- Left wing of a 4 kg camera aeroplane: 59 N of lift at 3 g, outdoors, often knocked. 3,000 a year.
- Datum, mm: x from the aeroplane's centre, s aft from the root's leading edge, h above the underside.
- Root at x 73; tip within x 1,100. Both wings, with the strip across the pod between them, need about 38 dm².
- Spar tube Ø14: x 73–673, s 68, h 10.2. Pin socket Ø8 × 80: s 160, h 7.2.
- Lug 18 × 3, glued in 45 deep: s 138, h 5–8. Connector frame 36 × 13 at s 99, h 10, 11 deep.
- Flush cover below, 3 thick: x 73–850, from 22 behind the leading edge to s 170, or s 149 beyond x 528.
- Aileron: x 565–856, hinge line s 158, h 13.3, ±20°. Hinge pins Ø2.5, 21.5 deep, at x 585, 700, 842.
- Servo 23 × 12 × 22: x 684–706, s 84–107, h 0–12.
- Motor nacelle round the wing at x 238; leads run there and to the servo.

Lift bends the wing, so the spar belongs where the section is deepest. The root chord is 212 mm and the section peaks at 27 mm near s 69, directly over the tube.

Moulded bead foam survives knocks. A flat underside lets one core form every bay, channel and pocket from below, and the cover then closes them, except where the servo and the motor's leads pass. The bays leave a skin of about 3.6 mm and webs 4 mm wide, which keeps the mass down.

The chord stays constant to x 555, which leaves a plain seat for the nacelle. It tapers to 169 mm at x 860 and ends in a rounded tip at x 950 whose underside sweeps up, away from the grass.

The hinge holes run across the tool's draw, so they are drilled afterwards in a jig, 2.6 mm wide and 23 mm deep. Blocks of solid foam 12 mm wide are left round them. The cut-out for the aileron slopes forward by 13° below the hinge: half of the 20° of travel, and 3° to spare.

CAD program (FreeCAD, mm):

```python
"""Port (left) wing, in the aeroplane's axes: x is the brief's x, y is s + 305 and z is h + 222."""

import math
import FreeCAD as App
import Part
from FreeCAD import Vector

GLUE = 0.1  # bond line round what is let into foam
SHUT_OFF = 3  # lean of faces on which the halves of a mould meet
ROOT_X = 70
SPAN, WING_Y, WING_Z, CHORD, EDGE = 1900, 305, 222, 212, 3.2
RAMP_S, RAMP_H = 146, 18.5  # behind this station the upper face is plane
RAMP = (RAMP_H - EDGE) / (CHORD - RAMP_S)
RIB_T = 1.5
WING_X, KINK_X, TIP_X = ROOT_X + 2 * RIB_T, 555, 860
ROOT_FOIL = (0, 9, 30.5, 0, 0)  # leading edge, its height, crown, rise of the belly, rise of the trailing edge
OUTER_FOIL = (43, 7.5, 23.5, 0, 0)
TIP_FOILS = [(TIP_X, OUTER_FOIL), (882, (47, 8, 23.5, 0.6, 0.3)), (903, (55, 10, 24, 2.6, 1)), (921, (66, 13, 25, 6.5, 2.2)),
             (935, (79, 17, 26.5, 11.5, 3.5)), (945, (95, 21, 28, 17, 4.6)), (SPAN / 2, (114, 24, 28, 21, 5.2))]
AILERON_S, AILERON_X, AILERON_HORN_X = 158, (565, 856), 717
FLAP_MARKS, FLAP_MARK = (252, 357, 462), (26, 2.5, 0.5)  # dents that carry the hinge line on along the inner wing
HINGE_GAP = 1.4
HINGE_SUNK = 2.4
HINGE_DRILL = (2.6, 23)
HINGE_BOSS = 12
AILERON_HINGES = (585, 700, 842)
AILERON_THROW, BEVEL_SPARE = 20, 3
SPAR_S, SPAR_H, SPAR_D, SPAR_L = 68, 10.2, 14, 600
PIN_S = 160
PIN_H = 7.2
SOCKET_D = 8
SOCKET_L = 80
LUG_S = 138
LUG_H = 5
LUG_W = 18
LUG_T = 3
LUG_GRIP = 45
WINDOW_S, WINDOW_H = (86, 112), (4, 16)  # cable way through the roots
MPX_FRAME = (36, 13, 2)
MPX_BACK = 11
COVER_T, COVER_LEDGE, WING_SKIN, WEB = 3, 4, 3.6, 4
COVER_FRONT, COVER_REAR, COVER_END = 22, (170, 149), 850
WING_RIBS, OUTER_BAY_X = [WING_X + 3, 160, 285, 405, 526, 678], 728
BOLT_Y = WING_Y + LUG_S
HORN_PIN = 3
HORN_HOLES = (8, 14, 20)
AILERON_SUNK = 2.4
LINK_L = 60
ARM_L = 16
ROD_BEND = 2.7
SERVO_L, SERVO_W, SERVO_TOP, SERVO_BOTTOM, SERVO_EAR, SERVO_EARS = 23, 12, -8.5, -30.5, -14.5, 32  # 12 g servo, from the arm's outer face


def foil_curves(nose_s, nose_h, crown, belly, lift):
    """Bezier points of a wing section: upper nose, ramp, trailing edge, underside, lower nose."""
    run, chin = RAMP_S - nose_s, 0.14 * (RAMP_S - nose_s)
    nose, ramp, keel = (nose_s, nose_h), (RAMP_S, RAMP_H + lift), (nose_s + chin, belly)
    return [[nose, (nose_s, nose_h + 0.069 * run), (nose_s + 0.2 * run, crown), (RAMP_S - 0.4 * run, RAMP_H + lift + 0.4 * run * RAMP), ramp],
            [ramp, (CHORD, EDGE + lift)], [(CHORD, EDGE + lift), (CHORD, lift)],
            [(CHORD, lift), ((nose_s + CHORD) / 2, 0.8 * belly), keel],
            [keel, (nose_s + 0.35 * chin, belly), (nose_s, belly + 0.3 * (nose_h - belly)), nose]]


def bezier(points):
    curve = Part.BezierCurve()
    curve.setPoles(points)
    return curve.toShape()


def foil(x, sizes, flat=True):
    """A wing section at x."""
    edges = []
    for k, curve in enumerate(foil_curves(*sizes)):
        points = [Vector(x, WING_Y + s, WING_Z + h) for s, h in curve]
        if len(points) == 2 or k == 3 and flat:
            edges.append(Part.LineSegment(points[0], points[-1]).toShape())
        else:
            edges.append(bezier(points))
    return Part.Wire(edges)


def foil_at(x):
    t = max(x - KINK_X, 0) / (TIP_X - KINK_X)
    return [a + t * (b - a) for a, b in zip(ROOT_FOIL, OUTER_FOIL)]


def wing_height(x, s):
    """Height of the upper face."""
    if s >= RAMP_S:
        return EDGE + (CHORD - s) * RAMP
    curve = bezier([Vector(a, h, 0) for a, h in foil_curves(*foil_at(x))[0]])
    points = curve.discretize(Number=41)
    k = next(i for i, p in enumerate(points) if p.x > s)
    a, b = points[k - 1], points[k]
    return a.y + (b.y - a.y) * (s - a.x) / (b.x - a.x)


def slab(x, y, z):
    """A box between two values on each axis."""
    return Part.makeBox(x[1] - x[0], y[1] - y[0], z[1] - z[0], Vector(x[0], y[0], z[0]))


def prism(points, along):
    return Part.Face(Part.makePolygon(points + [points[0]])).extrude(along)


def middle(pair):
    return sum(pair) / 2


def length(pair):
    return pair[1] - pair[0]


def flattened(loft):
    """The loft with its flat faces on true planes, so that they can merge with their neighbours."""
    faces = []
    for face in loft.Faces:
        if not isinstance(face.Surface, Part.Plane) and face.findPlane():
            face = Part.Face(face.OuterWire)
        faces.append(face)
    shell = Part.Shell(faces)
    shell.sewShape()
    solid = Part.Solid(shell)
    if solid.Volume < 0:
        solid.reverse()
    return solid


AILERON_BEVEL = AILERON_THROW / 2 + BEVEL_SPARE
AILERON_H = EDGE + (CHORD - AILERON_S) * RAMP


def flap_mark(x):
    long, wide, deep = FLAP_MARK
    half = (long - wide) / 2
    mark = Part.makeBox(2 * half, wide, 2 * deep, Vector(-half, -wide / 2, -deep))
    mark = mark.multiFuse([Part.makeCylinder(wide / 2, 2 * deep, Vector(end, 0, -deep)) for end in (-half, half)]).removeSplitter()
    mark.Placement = App.Placement(Vector(x, WING_Y + AILERON_S, WING_Z + AILERON_H),
                                   App.Rotation(Vector(1, 0, 0), -math.degrees(math.atan(RAMP))))
    return mark


def wing_skin():
    inner = Part.Face(foil(WING_X, ROOT_FOIL)).extrude(Vector(KINK_X - WING_X, 0, 0))
    outer = Part.makeLoft([foil(KINK_X, ROOT_FOIL), foil(TIP_X, OUTER_FOIL)], True, True)
    tip = Part.makeLoft([foil(x, sizes, flat=False) for x, sizes in TIP_FOILS], True, False, False, 8)
    wing = inner.fuse(flattened(outer)).fuse(flattened(tip)).removeSplitter()
    for x in FLAP_MARKS:
        wing = wing.cut(flap_mark(x))
    return wing


def servo_outline(play=0.15):
    """The servo lying flat, with the well for its arm: forward of the shaft, and along the shaft."""
    near, far, ear = -SERVO_W / 2 - play, SERVO_L - SERVO_W / 2 + play, (SERVO_EARS - SERVO_L) / 2
    low, high, well = SERVO_EAR - play, SERVO_EAR + 2 + play, ROD_BEND + 2.5
    return [(near, SERVO_BOTTOM - play), (far, SERVO_BOTTOM - play), (far, low), (far + ear, low), (far + ear, high), (far, high), (far, SERVO_TOP + play),
            (9, SERVO_TOP + play), (9, well), (near - ear, well), (near - ear, low), (near, low)]


def servo_pocket():
    pivot = AILERON_H - HINGE_SUNK
    seat, axle = pivot - AILERON_SUNK, pivot - SERVO_W / 2  # heights of the horn's seat and the servo's shaft over the hinge line
    reach = math.sqrt(LINK_L ** 2 - (seat + HORN_HOLES[0] - axle - ARM_L) ** 2)
    floor = Vector(AILERON_HORN_X - ROD_BEND, WING_Y + AILERON_S + HORN_PIN - reach, WING_Z + pivot - axle + SERVO_W / 2)
    return prism([floor + Vector(b, -a, 0) for a, b in servo_outline()], Vector(0, 0, -SERVO_W - 2))


def frame_pocket(x, low):
    """Room behind a root rib for the connector's frame."""
    y, half = WING_Y + middle(WINDOW_S), MPX_FRAME[0] / 2 + 0.5
    return slab(x, (y - half, y + half), (low, WING_Z + middle(WINDOW_H) + MPX_FRAME[1] / 2 + 0.5))


def cover_outline(play=0):
    def front(x):
        return WING_Y + foil_at(x)[0] + COVER_FRONT - play
    step = WING_RIBS[4] + WEB / 2 + play
    root, end = WING_X - 20 * play, COVER_END + play
    inner, outer = (WING_Y + s + play for s in COVER_REAR)
    return [(root, front(root)), (KINK_X, front(KINK_X)), (end, front(end)), (end, outer), (step, outer), (step, inner), (root, inner)]


def wing_bay(x0, x1, front, rear):
    """A pocket between two ribs, with drafted sides and a ceiling that follows the skin."""
    def cut(x):
        start = max(front, foil_at(x)[0] + COVER_FRONT + COVER_LEDGE)
        stations = [start + 0.5 + (rear - start - 1) * k / 4 for k in range(5)]
        ceiling = [Vector(x, WING_Y + s, WING_Z + wing_height(x, s) - WING_SKIN - 0.3 * (s < SPAR_S)) for s in stations]
        corners = [ceiling[-1], Vector(x, WING_Y + rear, WING_Z + 1), Vector(x, WING_Y + start, WING_Z + 1), ceiling[0]]
        spline = Part.BSplineCurve()
        spline.interpolate(ceiling)
        return Part.Wire([spline.toShape()] + [Part.LineSegment(a, b).toShape() for a, b in zip(corners, corners[1:])])
    return Part.makeLoft([cut(x0), cut(x1)], True, True)


def tube_channel(s, h, d, long):
    x, y = WING_X - 1, WING_Y + s
    left = Vector(x, y - d / 2 - GLUE, WING_Z + h)
    right = Vector(x, y + d / 2 + GLUE, WING_Z + h)
    roof = Part.Arc(left, Vector(x, y, WING_Z + h + d / 2 + GLUE), right).toShape()
    sides = Part.makePolygon([right, Vector(x, y + d / 2 + 2 * GLUE, WING_Z + 1), Vector(x, y - d / 2 - 2 * GLUE, WING_Z + 1), left])
    return Part.Face(Part.Wire([roof] + sides.Edges)).extrude(Vector(long + 1 + GLUE, 0, 0))


def aileron_section():
    """The wing's cut-out for the aileron."""
    front, spare = AILERON_S - HINGE_GAP / 2, 1
    top, lean = wing_height(WING_X, front), -math.tan(math.radians(AILERON_BEVEL))
    points = [(front - spare * lean, top + spare), (front + (top + spare) * lean, -spare), (CHORD + 3 * spare, -spare), (CHORD + 3 * spare, EDGE + 2 * spare)]
    return [(WING_Y + s, WING_Z + h) for s, h in points]


def aileron_cut_out():
    cut_out = prism([Vector(AILERON_X[0] - 1, y, z) for y, z in aileron_section()], Vector(length(AILERON_X) + 2, 0, 0))
    # the ends lean in towards the top
    x, y, z = middle(AILERON_X), WING_Y + CHORD / 2 + 1, WING_Z - 1
    half, high = (length(AILERON_X) + 1) / 2, RAMP_H + 2
    top = half - high * math.tan(math.radians(SHUT_OFF))
    ends = prism([Vector(x - half, y, z), Vector(x + half, y, z), Vector(x + top, y, z + high), Vector(x - top, y, z + high)],
                 Vector(0, CHORD / 2, 0))
    return cut_out.common(ends)


def wing_inside():
    """All that opens on the underside: the cover's rebate, bays, channels, the servo's pocket and the aileron's cut-out."""
    web, rear = SPAR_D / 2 + WEB, [s - COVER_LEDGE for s in COVER_REAR]
    spans = [(a + WEB / 2, b - WEB / 2) for a, b in zip(WING_RIBS, WING_RIBS[1:])]
    bays = [wing_bay(*span, 0, SPAR_S - web) for span in spans]
    bays += [wing_bay(*span, SPAR_S + web, end) for span, end in zip(spans, (LUG_S - LUG_W / 2 - WEB, rear[0], rear[0], rear[0], rear[1]))]
    bays.append(wing_bay(OUTER_BAY_X, COVER_END - COVER_LEDGE, 0, rear[1]))
    rooms = bays[0].multiFuse(bays[1:])
    for x in AILERON_HINGES:  # solid foam round the hinges' shanks
        half = HINGE_DRILL[1] + WEB
        rooms = rooms.cut(slab((x - HINGE_BOSS / 2, x + HINGE_BOSS / 2), (WING_Y + AILERON_S - half, WING_Y + AILERON_S + half), (WING_Z - CHORD, WING_Z + CHORD)))
    return rooms.multiFuse([
        prism([Vector(x, y, WING_Z - 1) for x, y in cover_outline(GLUE)], Vector(0, 0, COVER_T + 1)),
        frame_pocket((WING_X - 1, WING_X + MPX_BACK), WING_Z + 1),
        tube_channel(SPAR_S, SPAR_H, SPAR_D, SPAR_L),
        tube_channel(PIN_S, PIN_H, SOCKET_D, SOCKET_L),
        slab((WING_X - 1, WING_X + LUG_GRIP + 1), (BOLT_Y - LUG_W / 2 - GLUE, BOLT_Y + LUG_W / 2 + GLUE), (WING_Z + 1, WING_Z + LUG_H + LUG_T)),
        slab((WING_X - 1, AILERON_HORN_X - ROD_BEND + SERVO_BOTTOM + 5), (WING_Y + WINDOW_S[0] - 4, WING_Y + WINDOW_S[1]), (WING_Z + 1, WING_Z + WINDOW_H[1] - 2.5)),
        servo_pocket(),
        aileron_cut_out(),
    ])


def make_port_wing():
    wing = wing_skin().cut(wing_inside())
    d, depth = HINGE_DRILL
    for x in AILERON_HINGES:
        start = Vector(x, WING_Y + AILERON_S + 2, WING_Z + AILERON_H - HINGE_SUNK)
        wing = wing.cut(Part.makeCylinder(d / 2, depth + 2, start, Vector(0, -1, 0)))
    return wing.removeSplitter()


result = make_port_wing()
Part.show(result)
```
